In a short circuit, a 12 kV breaker's middle pole is pulled sideways with 1.5 kN, 447 mm above its foot. The pole stands on a 2.5 mm sheet shelf, which can't take that alone. A bar under each row of pole screws shall lead the load into the ribs below.

Take x from the breaker's middle, y from the case's front and z from its underside.

- Poles: x = −150, 0 and 150. M10 screws stand 48 mm either side of each, in rows at y 254 and 370.
- Shelf: underside at z 65.5.
- Ribs: 2.5 mm thick, centred 26.25 mm either side of each pole; they can be notched to suit.
- Case walls: x ±212.5, and y 387.5 at the rear.
- Under the front row, levers swing up to z 55.
- Earth bosses, 13.9 mm across, reach in to x ±205 at y 282 and 352, z 52.

One design for both rows, 4,000 a year.

The pull makes 1.5 kN × 447 mm = 670 N m at the pole's foot. Screws 96 mm apart turn that into 7.0 kN a side, or 3.5 kN for each screw.

A screw of the middle pole stands 21.75 mm from one rib and 75.75 mm from the next. Taken as simply supported, the bar sees 3.5 × 21.75 × 75.75 / 97.5 = 59 N m. At the 11 mm screw hole, a section of 30 × 8 mm keeps 19 × 8² / 6 = 203 mm³, so the stress is 290 MPa. S355 carries this; S235 would yield. At 6 mm thick the stress would be about 520 MPa, too much for either. The 8 mm leave 2.5 mm above the levers.

The bar is 425 mm long, so it also reaches both case walls. It is welded to the ribs and to both walls: the screws on one side pull it upward, and the ribs' open notches alone wouldn't hold it down. Its corners are notched by 10 × 4 mm, because the rear bar's edge would otherwise touch the earth bosses. With all four notched, it fits either row and either way round. It is cut by laser.

The part in build123d (millimetres):

```python
"""Pole bar. It lies under a row of pole screws, and leads a short circuit's pull on the poles into the ribs.
Here y = 0 is the row's middle line, and z = 0 the bar's underside, which lies 57.5 above the case's"""

from build123d import *

BOTH = (-1, 1)
CLEAR = {3: 3.4, 4: 4.5, 5: 5.5, 6: 6.6, 8: 9, 10: 11, 12: 13.5}
CASE_W = 430
SHEET = 2.5
WALL_X = CASE_W / 2 - SHEET
POLE_PITCH = 150
POLE_XS = (-POLE_PITCH, 0, POLE_PITCH)
POLE_BOLTS, POLE_M = [(s * 48, y) for s in BOTH for y in (-56, 60)], 10
POLE_BAR_W = 30
POLE_BAR_T = 8
POLE_BAR_NOTCH = (10, 4)


def holes(d, *places):
    """Holes right through the piece, along z."""
    with Locations(*places):
        Hole(d / 2)


with BuildPart() as bar:
    with BuildSketch():
        Rectangle(2 * WALL_X, POLE_BAR_W)
        with GridLocations(2 * WALL_X, POLE_BAR_W, 2, 2):  # its corners clear the earth bosses
            Rectangle(*(2 * side for side in POLE_BAR_NOTCH), mode=Mode.SUBTRACT)
    extrude(amount=POLE_BAR_T)
    holes(CLEAR[POLE_M], *((x + u, 0) for x in POLE_XS for u, _ in POLE_BOLTS[::2]))

result = bar.part
```
